A cargo drone's side arm enters its frame through this block, which sits between two parallel plates. Datum: the block's middle, x outward along the arm, z up.

1. The plates' inner faces are at z = ±38.1 mm. Each has 6.6 mm holes at x = −27, 0 and 27, y = ±29.
2. It holds a carbon tube, 50 mm outside (+0/−0.1) and 46 mm inside, on the x axis, and keeps it from turning. The tube has a 5.1 mm hole in its top at x = 0, for an M5 set screw.
3. The rotor lifts with up to 550 N, 900 mm out from the datum.
4. At two of the four stations, antennas with M5 studs stand on the upper plate and hang under the lower one, at x = 13.5 and y = 15 or −15. The studs reach 7 mm past the plate. One block must serve every station.
5. It works outdoors and must be light. 400 a year.

The moment at the middle is 550 N × 0.9 m = 495 N m. Over 76.2 mm it becomes 6.5 kN at each plate, or 1.1 kN for each of six M6 screws, so each face has six threads 15 mm deep.

The block is milled from 6061, 70 × 72 × 76.2 mm. Its bore is 50.25 mm, which leaves an epoxy film round the tube, and an M5 set screw from the top face clocks it.

Most of the metal between the screws does nothing, so both faces are pocketed. The pockets leave ribs of 11 mm or more at the screw rows and about 4 mm of wall over the bore, and save about 110 g. Over the bore, the outer pockets are 19 mm wide instead of 36, because the antenna threads stand beside them. Those threads are on both sides of both faces, so one block fits all four stations.

The model, in CadQuery:

```python
"""Root block."""

import math
import cadquery as cq

DEPTH = 76.2
PITCH = {3: 0.5, 4: 0.7, 5: 0.8, 6: 1, 8: 1.25}
CORE = {3: 2.5, 4: 3.3, 5: 4.2, 6: 5, 8: 6.8}
ROOT_L = 70
BLOCK_W = 72
BLOCK_BOLT_Y = 29
ROOT_BOLT_X = (-27, 0, 27)
BLOCK_THREAD = 15
BLOCK_RIB, BLOCK_WALL, BLOCK_CORNER = 11, 4, 3.5        # the blocks' pockets, under the plates: ribs at the bolts, wall round the bore, corner
BLOCK_WELL, BLOCK_CROWN, AERIAL_CROWN = (27, 12), 36, 19        # beside the bore: middle, width; over it: width, and between an aerial's threads
AERIAL_AT = (13.5, 15)                                  # on a root block
TUBE_SEAT = 50.25


def drill(points, s, d, depth):
    """Holes from points on the deck (1) or belly (-1) face, into the block."""
    return (
        cq.Workplane("XY", origin=(0, 0, s * DEPTH / 2))
        .pushPoints(points)
        .circle(d / 2)
        .extrude(-s * depth)
    )


def tap(points, s, size, depth):
    """Blind threads, with their tap drill three pitches deeper."""
    return drill(points, s, size, depth).union(drill(points, s, CORE[size], depth + 3 * PITCH[size]))


def block_pockets(bolt_xs, crowns):
    """Middle, length, width and depth of each pocket in a block's deck or belly face. crowns is the width over the bore, bay by bay."""
    pockets = []
    for start, end, crown in zip(bolt_xs, bolt_xs[1:], crowns):
        x, length = (start + end) / 2, end - start - BLOCK_RIB
        for y, width in [(BLOCK_WELL[0], BLOCK_WELL[1]), (-BLOCK_WELL[0], BLOCK_WELL[1]), (0, crown)]:
            wall = math.sqrt((TUBE_SEAT / 2 + BLOCK_WALL) ** 2 - max(abs(y) - width / 2, 0) ** 2)
            pockets.append((x, y, length, width, round(DEPTH / 2 - wall)))
    return pockets


ROOT_POCKETS = block_pockets(ROOT_BOLT_X, (BLOCK_CROWN, AERIAL_CROWN))

# the block between the plates, with the root tube's bore
block = (
    cq.Workplane("XY")
    .box(ROOT_L, BLOCK_W, DEPTH)
    .edges("|X")
    .chamfer(1)
    .cut(cq.Workplane("YZ").circle(TUBE_SEAT / 2).extrude(ROOT_L, both=True))
    .edges("%CIRCLE")
    .chamfer(0.5)
)

bolts = [(x, y) for x in ROOT_BOLT_X for y in (BLOCK_BOLT_Y, -BLOCK_BOLT_Y)]
aerials = [(AERIAL_AT[0], y) for y in (AERIAL_AT[1], -AERIAL_AT[1])]
for s in (1, -1):
    block = block.cut(tap(bolts, s, 6, BLOCK_THREAD))
    for x, y, pocket_l, pocket_w, depth in ROOT_POCKETS:
        pocket = (
            cq.Workplane("XY")
            .box(pocket_l, pocket_w, depth)
            .edges("|Z")
            .fillet(BLOCK_CORNER)
            .translate((x, y, s * (DEPTH - depth) / 2))
        )
        block = block.cut(pocket)
    block = block.cut(tap(aerials, s, 5, 9))

result = block.cut(drill([(0, 0)], 1, 5, DEPTH / 4))
```
